This beam joins a robot's driven wheel to a rear castor and swings 2.3° each way about a pivot.

Datum: the wheel's axle, in side view.
- Motor on the inner face: 70 mm pilot, 3 mm deep; four M6 screws on a 90 mm circle.
- Wheel reducer on the outer face: 70 mm pilot, 14 mm deep; six M8 screws on a 112 mm circle, put in from the motor's side.
- Pivot: 170 mm behind, level with the axle; a steel boss with a 40 mm seat.
- Castor: a steel seat plate, its top 12 mm up, from 276 to 372 mm behind.
- Stops: 20 mm long pads centred 108 mm ahead, faces 54 and 12 mm below the axle.
- A wall 240 to 248 mm behind has a 28 mm wide notch, open upward from 35 mm below the axle.

Floor loads: wheel 1.9 kN, 43 mm outboard; castor, 42 mm inboard, 1.7 kN at 360 mm behind or 2.3 kN at 292 mm. 400 a year.

Everything lies in one plane, so a flat plate does it: S355, 20 mm thick, laser-cut, with boss and castor seat welded on. The thickness holds both pilots, 14 + 3 mm, in a single 70 mm bore, which centres motor and reducer on each other. It also passes the 28 mm notch with 4 mm on each side. The laser alone leaves the 70 mm bore too tapered and rough for a pilot, so it is cut at 67 mm and bored to 70 H7 after welding.

At the pivot the wheel bends the beam with 1,900 × 0.17 = 323 Nm. The section is 74 mm high less the boss hole: about 21 MPa. The tail is the weak place, 19.7 mm high where the castor seat begins. There 1,700 N × 84 mm = 143 Nm gives the bare plate about 110 MPa, or 134 with the twist from the 42 mm offset.

The nose's edges are cut at the swing angle, so they land flat on the pads. A 56 × 36 mm slot lightens the web between axle and pivot. The reducer's holes are 9 mm clearance and the motor's are tapped M6.

CAD program (build123d, mm):

```python
"""Rocker. A beam in (y, z): a nose between two pads, the boss for motor and reducer, the pivot, and the tail over the castor's seat.

Drawn on the XY plane: y lies along X, rearward from the wheel's axle, and z along Y, upward from the floor, 90 mm below the axle."""

from math import atan2, cos, degrees, hypot, radians, sin
from build123d import *

CLEARANCE = 24
WHEEL_D = 180
AXLE_Z = WHEEL_D / 2
MOTOR_80 = (80, 135, 70, 90, 19, 6)
ROCKER_T = 20
REDUCER_PCD = 112
PIVOT_Y = 170
PIVOT_Z = AXLE_Z
ROCKER_SWING, ROCKER_PAD, PAD_Y = 2.3, (20, 20, 4), -108  # the wheel follows a floor 10 mm above or below the castors' line
HOOP_WAY = (26, 50)
BOSS_SEAT = 40
SEAT_T = 12  # the castor's seat
BASE_T = 8
FLOOR = CLEARANCE + BASE_T
REAR_CASTOR = (228, 326)
CASTOR_H = 90
SLOT_PLAY = 0.3
CLEAR = {3: 3.4, 4: 4.5, 5: 5.5, 6: 6.6, 8: 9, 10: 11}
LEAD_IN = 0.5


def polar(radius, angle, centre=(0, 0)):
    return (centre[0] + radius * cos(radians(angle)), centre[1] + radius * sin(radians(angle)))


def ring_of(count, pcd, start=0, centre=(0, 0)):
    return [polar(pcd / 2, start + k * 360 / count, centre) for k in range(count)]


def mouths(part, *diameters):
    """The edges at both ends of the bores of these sizes."""
    return part.edges().filter_by(GeomType.CIRCLE).filter_by(lambda e: e.is_closed and any(abs(2 * e.radius - d) < 0.1 for d in diameters))


PIVOT_AT, AXLE_AT, SEAT_TOP, SEAT_YS = (PIVOT_Y, PIVOT_Z), (0, AXLE_Z), CASTOR_H + SEAT_T, (REAR_CASTOR[1] - 50, REAR_CASTOR[1] + 46)
PAD_ZS = (FLOOR, FLOOR + HOOP_WAY[1] - ROCKER_PAD[2])


def sole(z, angle):
    """The two corners of the rocker's nose that lie on a pad's face at z when it has swung by angle."""
    ends = [(PAD_Y + way * ROCKER_PAD[1] / 2 - PIVOT_Y, z - PIVOT_Z) for way in (-1, 1)]
    return [polar(hypot(a, b), degrees(atan2(b, a)) - angle, PIVOT_AT) for a, b in ends]


chin, brow, low, high = sole(PAD_ZS[0] + ROCKER_PAD[2], ROCKER_SWING), sole(PAD_ZS[1], -ROCKER_SWING), AXLE_Z - 60, AXLE_Z + 60
under = [*chin, (-78, 45), (-38, low), (38, low), (84, 44), (PIVOT_Y + 20, 54), (252, 72), (SEAT_YS[0], 72), (SEAT_YS[0], SEAT_TOP), (SEAT_YS[1], SEAT_TOP)]
over = [(SEAT_YS[1], SEAT_TOP + 10), (290, 121), (PIVOT_Y + 20, 126), (112, 126), (38, high), (-38, high), (-84, 68), *reversed(brow)]
with BuildPart() as p:
    with BuildSketch() as s:
        Polygon(*under, *over, align=None)
        fillet(s.vertices().filter_by(lambda v: -90 < v.X < 140), 14)
        with Locations(AXLE_AT):
            Circle(MOTOR_80[2] / 2, mode=Mode.SUBTRACT)
        with Locations(ring_of(6, REDUCER_PCD, 0, AXLE_AT)):
            Circle(CLEAR[8] / 2, mode=Mode.SUBTRACT)
        with Locations(ring_of(4, MOTOR_80[3], 45, AXLE_AT)):
            Circle(3, mode=Mode.SUBTRACT)
        with Locations(PIVOT_AT):
            Circle((BOSS_SEAT + SLOT_PLAY) / 2, mode=Mode.SUBTRACT)
        with Locations((PIVOT_Y - 64, 86)):
            SlotOverall(56, 36, mode=Mode.SUBTRACT)
    extrude(amount=ROCKER_T)
    chamfer(mouths(p.part, MOTOR_80[2]), LEAD_IN)

result = p.part
```
